Needed: the cross plate that closes the welded chassis of a transfer cart at the front, where a separate end section bolts on. 45 a year. Sizes are from the cart's midline and the floor.

- The side walls' inner faces stand 694 mm out. Their rims fold inward at the top to 648 mm, and lie above 362 mm.
- The body reaches from 20 to 382 mm high.
- The end section has M10 bolts at 330 and 640 mm on both sides, 80 and 290 mm high, put in from its own side. With batteries and a fitter it weighs about 400 kg, centred 250 mm ahead.
- A steered wheel unit swings through the plate's plane, up to 170 mm either side of the midline and 327 mm high.
- Cables up to 12 mm thick cross on both sides, 410 to 610 mm out and 325 to 365 mm high.

One flat plate can do this, so it is laser-cut from 10 mm S355 and then tapped. It is 1,388 mm wide and 362 high.

The wheel unit decides the middle: an arch 400 mm wide, open to the floor and 334 high, clears it by 30 mm at each side and 7 above. That leaves a tie 48 mm deep over the arch, so the plate stays in one piece for welding.

The end section's moment is 3.9 kN x 0.25 m = 0.98 kN m. Over the 210 mm between bolt rows that is 4.7 kN, or 1.2 kN for each upper bolt. M10 threads cut straight into the 10 mm plate carry that, and no one has to hold nuts behind it.

A window of 220 x 44 mm on each side passes the cables, with 10 mm corner radii. The top corners are notched round the walls' rims.

CAD program (CadQuery, mm):

```python
"""End bulkhead."""

import cadquery as cq

WIDTH = 1400
SILL_Z, DECK_Z, DECK_T = 20, 390, 8
RIM = 52
RIM_R = 12
SKIN, PLATE, HEAVY = 6, 10, 15  # sheet, frame plates and bearing plates
SIDE_Y = WIDTH / 2
TOP_Z = DECK_Z - DECK_T
INSIDE_Y = SIDE_Y - SKIN
SWING_NOTCH = 400
WINDOW_Y, WINDOW_Z, WINDOW_W, WINDOW_H = 510, 345, 220, 44
NOSE_BOLTS = [(side * y, z) for side in (-1, 1) for y in (330, 640) for z in (80, 290)]
TURNTABLE_Z = 285
HUB_FLANGE_T = 7
HUB_SPOT = 1
RING_H = 28
RING_Z = TURNTABLE_Z + HEAVY - HUB_SPOT + HUB_FLANGE_T
RING_TOP = RING_Z + RING_H
SIDES = (-1, 1)  # near and far


def between(x0, x1, y0, y1, radius=0):
    """A rectangle of the plate's thickness, by its sides."""
    block = (
        cq.Workplane("XY")
        .center((x0 + x1) / 2, (y0 + y1) / 2)
        .rect(abs(x1 - x0), abs(y1 - y0))
        .extrude(PLATE)
    )
    return block.edges("|Z").fillet(radius) if radius else block


hole = 10

plate = between(-INSIDE_Y, INSIDE_Y, SILL_Z, TOP_Z)
plate = plate.cut(between(-SWING_NOTCH / 2, SWING_NOTCH / 2, -RING_TOP, RING_TOP, 30))
for side in SIDES:
    plate = plate.cut(between(side * (SIDE_Y - RIM - 2), side * SIDE_Y, TOP_Z - SKIN - RIM_R - 2, DECK_Z))
    window_y = side * WINDOW_Y
    plate = plate.cut(
        between(
            window_y - WINDOW_W / 2,
            window_y + WINDOW_W / 2,
            WINDOW_Z - WINDOW_H / 2,
            WINDOW_Z + WINDOW_H / 2,
            10,
        )
    )

result = (
    plate.faces(">Z")
    .workplane(origin=(0, 0, PLATE))
    .pushPoints(NOSE_BOLTS)
    .hole(hole)
)
```
